This is the inner race of the ball bearing that turns a strain wave gear's cam into a travelling oval, one to a unit and 1,500 a year. It is pressed on an oval cam of 69.395 x 66.675 mm, both held to ±0.01 mm, 8 mm wide with a collar at one end, and that press alone must resist 390 N of thrust away from the collar; 23 balls of 5.5 mm run on it, against an outer groove 81.5 mm across at mid-width, at up to 3,600 rpm in grease. Once it is on the cam, 0.02 to 0.03 mm of clearance should remain across the balls.

Balls call for hard steel, yet the ring has to bend oval over the cam. So it is thin: a 68 mm bore, a land of 71.635 mm, and 1.2 mm of steel left under the groove.

It is made round. The cam's perimeter equals that of a 68.042 mm circle, so the ring goes on 0.042 mm tight. That fit is all that resists the thrust, which is why the bore is held to H5; the hold still needs testing at the loose limit, where only 0.042 − 0.010 − 0.013 = 0.019 mm of fit is left.

The groove's bottom measures 70.435 mm. That gives 81.5 − 70.435 − 11 = 0.065 mm of clearance before pressing, and the stretch takes up 0.042 mm of it, which leaves 0.023 mm. Its radius is 2.86 mm, 0.52 of the ball, and its depth 0.6 mm. The ring is turned and parted from 100Cr6 tube, hardened and ground.

The sizes alone don't hold the clearance to 0.02 to 0.03 mm. With cam and bore at their limits the fit runs from 0.019 to 0.052 mm, which leaves 0.046 to 0.013 mm. So cam, bore and the grooves of both rings are measured before assembly and the balls chosen to suit, from sets of 5.49 to 5.51 mm in steps of 0.002 mm: a set 0.01 mm bigger takes 0.02 mm off the clearance. With both grooves at their nominal sizes, balls of 5.51 mm bring the 0.046 down to 0.026 mm, and balls of 5.494 mm bring the 0.013 up to 0.025 mm. Where the grooves' own errors call for a ball beyond these sets, another outer ring is taken.

The part in CadQuery (millimetres):

```python
"""Wave inner ring."""

from math import sqrt
import cadquery as cq

EDGE = 0.3  # broken edges
CUP_BORE = 84
CAM_D, CAM_PRESS, CAM_Z = 68, 0.035, 37  # the press alone holds the wave inner ring against thrust toward the output
COLLAR_Z = 45
WAVE_WIDTH = COLLAR_Z - CAM_Z
WAVE_BALL = 5.5  # nominal: each set is chosen to suit the measured cam and rings
WAVE_GROOVE = 0.6
WAVE_CIRCLE = (CAM_D + CUP_BORE) / 2
WAVE_PLAY = 0.03  # radial clearance that is left once the cam has stretched the inner ring
WAVE_INNER_LAND = WAVE_CIRCLE - WAVE_BALL + 2 * WAVE_GROOVE - CAM_PRESS - WAVE_PLAY
CONFORMITY = 0.52  # groove radius over ball diameter

edge, land, side = CAM_D / 2, WAVE_INNER_LAND / 2, WAVE_WIDTH / 2
half = sqrt(WAVE_GROOVE * (2 * CONFORMITY * WAVE_BALL - WAVE_GROOVE))

ring = (
    cq.Workplane("XZ")
    .moveTo(edge, -side)
    .lineTo(land, -side)
    .lineTo(land, -half)
    .threePointArc((land - WAVE_GROOVE, 0), (land, half))
    .lineTo(land, side)
    .lineTo(edge, side)
    .close()
    .revolve(360, (0, 0, 0), (0, 1, 0))
)
ring = ring.faces("<Z or >Z").edges(cq.selectors.RadiusNthSelector(0)).chamfer(EDGE)

result = ring
```
